Front end of a 60 mm servo motor, 3,000 a year. Zero is the motor's mounting face; z runs rearward.

In front it meets the standard face: 60 square, pilot 50, 2.8 high, four M4 screws on a 70 circle with their heads at z 6. Inside the pilot the coupling's clamp ring, 36 across, turns with the shaft; its rear face is at z -1. Behind, the motor body starts at z 6 with a 53 bore. Four M3 tie screws come from the rear at 15.2 / 25.8 from the axis and each quarter turn, with tips at z 2.

It holds a bearing, 32 outside and 9 wide, at z 1.5 to 10.5. The bearing's outer ring is 28 inside. A tapped ring plate behind clamps it with three M3 button screws from the front, on a 40 circle. A shaft circlip 21.5 across is fitted from the front. Windings begin at z 14.

It carries 2.23 N m and the motor's weight, about 0.85 kg, and must conduct earth.

Loads are small, but there are several seats and much material to leave out, so at this volume I die-cast it in A380. Only the seats and faces are turned, from 0.3 mm of stock, and they stay bare for earth.

The plate is 60 square and 6 thick, which gives the tie screws 4 mm of thread. The pilot is a thin hollow ring over a 3 mm web. A hub of 38, narrowed by draft to 37.2 at its end, leaves at least 2.6 mm round the bearing, except at the three clamp screws: their holes leave 2.3 mm, and their head recesses 1 mm, over the first millimetre of the seat. The lip in front and the hub behind back that thin spot, and the loads are small. Three ribs, 7 wide at the foot, tie it to the rim; they stand where the clamp screws pass, so those holes run in solid metal. The pockets between them have 3° of draft.

In front, a lip of 27 bore stops the bearing's outer ring and lets the circlip through. The hub ends at z 10.3, 0.2 short of the bearing, so the plate bears on the bearing first. The button heads sink 2.5 mm, below the mounting face. A spigot 2 mm long centres the body.

The model, in CadQuery:

```python
"""Front shield."""

import math
import cadquery as cq

SLIP = 0.03
BREAK, LEAD = 0.4, 0.5  # broken edge, lead-in chamfer
SEAM = 0.1  # gap at a shoulder that must not seat
CLEAR = {3: 3.4, 4: 4.5, 5: 5.5}
M3_SINK = 6
CAST_STOCK = 0.3
CAST_DRAFT = 1.5
CORE_DRAFT = 3
INSIDE_R = 0.6
BEARING_OUTSIDE, BEARING_WIDTH = 32, 9  # 6002
FRAME = 60
MOTOR_PILOT_D = 50
MOTOR_PILOT_H = 2.8
MOTOR_CIRCLE = 70
MOTOR_FLANGE_T, MOTOR_FLANGE_R = 6, 3
EDGE_R = 1.5
TIE_AT = (15.2, 25.8)
BODY_FRONT_BORE = 53
SPIGOT_L = 2
SPIGOT_WALL = 2.5
PILOT_BORE, FRONT_LIP_D, FRONT_BEARING_AT, SHIELD_WEB, FRONT_HUB_D, RIB_W = 47, 27, 1.5, 3, 38, 7
FRONT_BEARING_END = FRONT_BEARING_AT + BEARING_WIDTH
RETAINER_CIRCLE = 40
RETAINER_SPOT = 2.5
FRONT_HUB_END = FRONT_BEARING_END - 2 * SEAM  # the retainer bears on the narrowest bearing too


def polar(radius, degrees):
    return radius * math.cos(math.radians(degrees)), radius * math.sin(math.radians(degrees))


def turn(point, degrees):
    c, s = polar(1, degrees)
    return point[0] * c - point[1] * s, point[0] * s + point[1] * c


def circle_of(diameter, count, start=0):
    return [polar(diameter / 2, start + 360 * k / count) for k in range(count)]


MOTOR_HOLES = circle_of(MOTOR_CIRCLE, 4, 45)
RETAINER_HOLES = circle_of(RETAINER_CIRCLE, 3)
TIE_HOLES = [turn(TIE_AT, 90 * k) for k in range(4)]


def rear_face(z):
    return cq.Workplane("XY", origin=(0, 0, z))


def front_face(z):
    """A face that looks toward the output; x stays, y is turned over."""
    return cq.Workplane(cq.Plane(origin=(0, 0, z), xDir=(1, 0, 0), normal=(0, 0, -1)))


def drafted(d, height, angle=CORE_DRAFT):
    """A diameter after so much height of draft; a negative height narrows it."""
    return d + 2 * height * math.tan(math.radians(angle))


def turned(points):
    """The solid of revolution of a closed outline of (radius, z) points."""
    return cq.Workplane("XZ").polyline(points).close().revolve(360, (0, 0, 0), (0, 1, 0))


def rib_pockets():
    """The room between the front shield's hub, ribs and spigot."""
    floor = (
        cq.Sketch()
        .circle(BODY_FRONT_BORE / 2 - SPIGOT_WALL)
        .circle(FRONT_HUB_D / 2, mode="s")
        .parray(FRONT_HUB_D / 2, 0, 360, len(RETAINER_HOLES))
        .rect(FRONT_HUB_D / 2, RIB_W, mode="s")
        .reset()
        .vertices()
        .fillet(EDGE_R)
    )
    return (
        rear_face(SHIELD_WEB)
        .placeSketch(floor)
        .extrude(FRONT_BEARING_END, taper=-CORE_DRAFT)
        .faces("<Z")
        .edges()
        .fillet(INSIDE_R)
    )


# The flange is widest at the parting plane, just above its machined rear face
parting = MOTOR_FLANGE_T + CAST_STOCK
side = drafted(FRAME, -parting, CAST_DRAFT)
outline = cq.Sketch().rect(side, side).vertices().fillet(MOTOR_FLANGE_R - (FRAME - side) / 2)
flange = rear_face(0).placeSketch(outline).extrude(MOTOR_FLANGE_T, taper=-CAST_DRAFT)

# Motor pilot and the drafted room within it
pilot = (
    front_face(0)
    .circle((MOTOR_PILOT_D - SLIP) / 2)
    .extrude(MOTOR_PILOT_H)
    .faces("<Z")
    .edges()
    .chamfer(BREAK)
)
top = -MOTOR_PILOT_H - CAST_STOCK
pilot_room = (
    turned([(0, top), (PILOT_BORE / 2, top), (drafted(PILOT_BORE, top) / 2, 0), (0, 0)])
    .faces(">Z")
    .edges()
    .fillet(INSIDE_R)
)

# Spigot and hub
spigot_d, spigot_end = BODY_FRONT_BORE - SLIP, MOTOR_FLANGE_T + SPIGOT_L
spigot = (
    rear_face(MOTOR_FLANGE_T)
    .circle(spigot_d / 2)
    .extrude(SPIGOT_L)
    .faces(">Z")
    .edges()
    .chamfer(BREAK)
)
hub = rear_face(spigot_end).circle(spigot_d / 2 - SPIGOT_WALL).extrude(FRONT_HUB_END - spigot_end)

# Bearing seat, with its lip and lead-in
lip, seat = FRONT_LIP_D / 2, BEARING_OUTSIDE / 2
bearing_room = turned(
    [
        (0, -CAST_STOCK),
        (lip, -CAST_STOCK),
        (lip, FRONT_BEARING_AT),
        (seat, FRONT_BEARING_AT),
        (seat, FRONT_HUB_END - LEAD),
        (seat + LEAD, FRONT_HUB_END),
        (0, FRONT_HUB_END),
    ]
)

shield = (
    flange.union(pilot)
    .cut(pilot_room)
    .union(spigot)
    .union(hub)
    .cut(rib_pockets())
    .cut(bearing_room)
)

# The retainer screws' spot faces also clear the fillet of the pilot bore
shield = (
    shield.copyWorkplane(front_face(-MOTOR_PILOT_H))
    .pushPoints(RETAINER_HOLES)
    .cboreHole(CLEAR[3], M3_SINK, MOTOR_PILOT_H + RETAINER_SPOT)
)
shield = shield.copyWorkplane(rear_face(MOTOR_FLANGE_T)).pushPoints(MOTOR_HOLES).hole(CLEAR[4])
shield = shield.copyWorkplane(rear_face(MOTOR_FLANGE_T)).pushPoints(TIE_HOLES).hole(3)

result = shield
```
